Between two fixed blade rows of a turbopump a ring has to set their distance, centre them and pass on a 60 kN clamping force. From the top of the ring below as datum: that ring has a spigot 209.9 mm across with a shoulder at −2.1 mm; a split blade rim, 209.8 mm outside, 202 inside and 7 mm high, stands on it; the next rim must sit at 17 mm, and the ring above it reaches down to 15 mm with a 210 mm bore. Rotor blades 200 mm across spin inside, the casing's bore is 218 mm, and the pump takes 800 such rings a year.

The force should run through the blade rims and nowhere else. So a ledge at 7 mm bears on the rim, while the skirt outside it ends at −2 mm, 0.1 mm short of the shoulder below. The skirt's 210 mm bore holds the two rim halves together and nests over the lower spigot. At the top I repeat the spigot, 209.9 mm across and 2.1 mm high, for the next ring.

The bore is 202 mm, which leaves 1 mm round the rotor's tips. The outside is 217.6 mm and drops freely into the casing. After its chamfers the top face has about 2,170 mm², so 60 kN presses it with 28 MPa. Aluminium 6061-T6 bears that easily and expands with the aluminium blade rows. It is turned from tube, held in soft jaws because the skirt is only 3.8 mm thick.

The model, in FreeCAD:

```python
"""Middle spacer."""

import FreeCAD as App
import Part
from FreeCAD import Vector

EDGE = 0.3
PLAY = 0.05
BORE_R = 109
INLET_R = 101
BLADES = {"lower": (75, 4.5, 36, 25, 20, 1.2), "middle": (68, 7, 32, 45, 30, 1.5), "upper": (42, 12, 20, 60, 30, 1.5)}
RIM_R = 105
BLADE_GAP = 1.5
NEST = 2
SPACER_R = BORE_R - 0.2
PITCH = {kind: 2 * (blade[1] + BLADE_GAP) for kind, blade in BLADES.items()}
STEP = NEST + 0.1


def turned(*corners, edge=EDGE):
    """Revolves a half section, given anticlockwise as (radius, height); outside corners are chamfered."""
    points = [Vector(radius, 0, height) for radius, height in corners]
    outline = []
    for before, point, after in zip(points[-1:] + points, points, points[1:] + points):
        come, go = (point - before).normalize(), (after - point).normalize()
        if go.cross(come).y > 0.999:
            outline += [point - come * edge, point + go * edge]
        else:
            outline.append(point)
    section = Part.Face(Part.makePolygon(outline + outline[:1]))
    return section.revolve(Vector(0, 0, 0), Vector(0, 0, 1), 360)


rim = BLADES["middle"][1]
pitch = PITCH["middle"]

step = pitch - STEP

result = turned((RIM_R, -NEST), (SPACER_R, -NEST), (SPACER_R, step), (RIM_R - PLAY, step), (RIM_R - PLAY, pitch), (INLET_R, pitch),
                (INLET_R, rim), (RIM_R, rim))
Part.show(result)
```
